With the panel's door open, this cover hides everything round the main breaker except its face. Datum: x from the centreline, y back from the front frame's face, z from the cabinet's lower edge.

- Fits between two side rails whose inner faces, which it touches, are at x ±112.5. M4 screws come through them at y 37.3, z 215 and 380, and need four threads.
- The breaker's raised face is 95 wide and 91 high, centred at z 277, and reaches y 26. Its shoulder, at y 29, is 104.6 wide.
- Above, the next cover's lip comes down to z 393.7 with its back at y 26.9.
- Below, the frame's stop strip ends at y 14.7, at z 149. A 12 mm finger must not get past it.
- Two 7 mm holes at x ±75.5, z 272.5, for a handle lock.
- Indoor. Earthed through its screws, whose heads sit on bare spots of the rails. 12,000 a year.

The breaker's shoulder and the upper cover's lip leave one plane for this cover: front at y 27, in 1.5 mm steel. The breaker's face then stands 1 mm proud through a window of 96 x 92, with 0.5 mm round it, and the wider shoulder backs the gap at the sides. The top edge runs to z 399, 5 mm up behind the lip.

At y 27 the gap to the stop strip below would be 12.3 mm, and a 12 mm finger would get in. So the lower end steps forward 7 mm and runs down to z 145, past the strip. The gap falls to 5.3.

The sides fold back 18.5 mm and lie against the rails. Their four screw holes are drawn inward into collars, 3 mm deep in all, for four M4 threads, so the outside stays flat.

One die cuts the blank and draws and taps the collars; a brake folds the sides and the step. It is powder coated, with the collars plugged: their threads stay clean and bare, so that the screws earth the cover to the rails.

CAD program (CadQuery, mm):

```python
"""Main panel. Origin on the centreline of its front, at the step: y 27, z 166 in the brief."""

from math import radians, tan
import cadquery as cq

SIDES = (-1, 1)
M4 = 4
M5 = 5
COLLARS = {M4: 1.5, M5: 1.7}  # heights of drawn and tapped collars, which give sheet steel four threads
SHEET, BEND = 1.5, 1.5  # gauge and inner radius of all folded steel
HALF = SHEET / 2
COVER_Y, END_COVER_Y = 20, 27
SIDE_X = 112.5
SIDE_Y1 = 45.5
FRONT_Z0 = 166
MAIN_COVER_TOP = 399
END_STEP, END_LIP = END_COVER_Y - COVER_Y, 14
MAIN_WINDOW, MAIN_HOLES = (96, 92), (75.5, -4.5)
COVER_SCREW_Y = 37.3
MAIN_COVER_ZS = (215, 380)
MAIN_Z = 277

# A channel between the side rails, whose outer end (z = 0) steps forward and runs on behind the frame's stop strip.
depth, length = SIDE_Y1 - END_COVER_Y, MAIN_COVER_TOP - FRONT_Z0 - 2
channel = (
    cq.Workplane("XY", origin=(0, 0, 2))
    .box(2 * SIDE_X, depth, length, centered=(True, False, False))
    .edges("|Z and <Y")
    .fillet(BEND + SHEET)
)
inside = (
    cq.Workplane("XY", origin=(0, SHEET, 2))
    .box(2 * (SIDE_X - SHEET), depth, length, centered=(True, False, False))
    .edges("|Z and <Y")
    .fillet(BEND)
)
cover = channel.cut(inside)

t = HALF * tan(radians(22.5))  # shift of the corners of a 45 degree bend
inner_corners = [(0, t), (SHEET - END_STEP, -END_STEP - t)]
outer_corners = [(SHEET, -t), (-END_STEP, -END_STEP + t)]
step = (
    cq.Workplane("YZ")
    .polyline([
        (0, END_LIP),
        inner_corners[0],
        outer_corners[1],
        (-END_STEP, -END_STEP - END_LIP),
        (SHEET - END_STEP, -END_STEP - END_LIP),
        inner_corners[1],
        outer_corners[0],
        (SHEET, END_LIP),
    ])
    .close()
    .extrude(SIDE_X - SHEET - BEND - 0.2, both=True)
)
for corners, radius in ((inner_corners, BEND), (outer_corners, BEND + SHEET)):
    for y, z in corners:
        step = step.edges(cq.selectors.NearestToPointSelector((0, y, z))).fillet(radius)
cover = cover.union(step)

collars = [(COVER_SCREW_Y - END_COVER_Y, z - FRONT_Z0) for z in MAIN_COVER_ZS]  # drawn and tapped
for s in SIDES:
    cover = cover.union(
        cq.Workplane("YZ", origin=(s * (SIDE_X - SHEET), 0, 0))
        .pushPoints(collars)
        .circle((M4 + SHEET) / 2)
        .extrude(-s * COLLARS[M4])
    )
cover = cover.cut(cq.Workplane("YZ").pushPoints(collars).circle(M4 / 2).extrude(SIDE_X, both=True))

(w, h), z = MAIN_WINDOW, MAIN_Z - FRONT_Z0
cover = cover.cut(cq.Workplane("XZ").center(0, z).rect(w, h).extrude(-SHEET))
cover = cover.cut(
    cq.Workplane("XZ")
    .pushPoints([(s * MAIN_HOLES[0], z + MAIN_HOLES[1]) for s in SIDES])
    .circle(7 / 2)
    .extrude(-SHEET)
)  # for a handle lock

result = cover
```
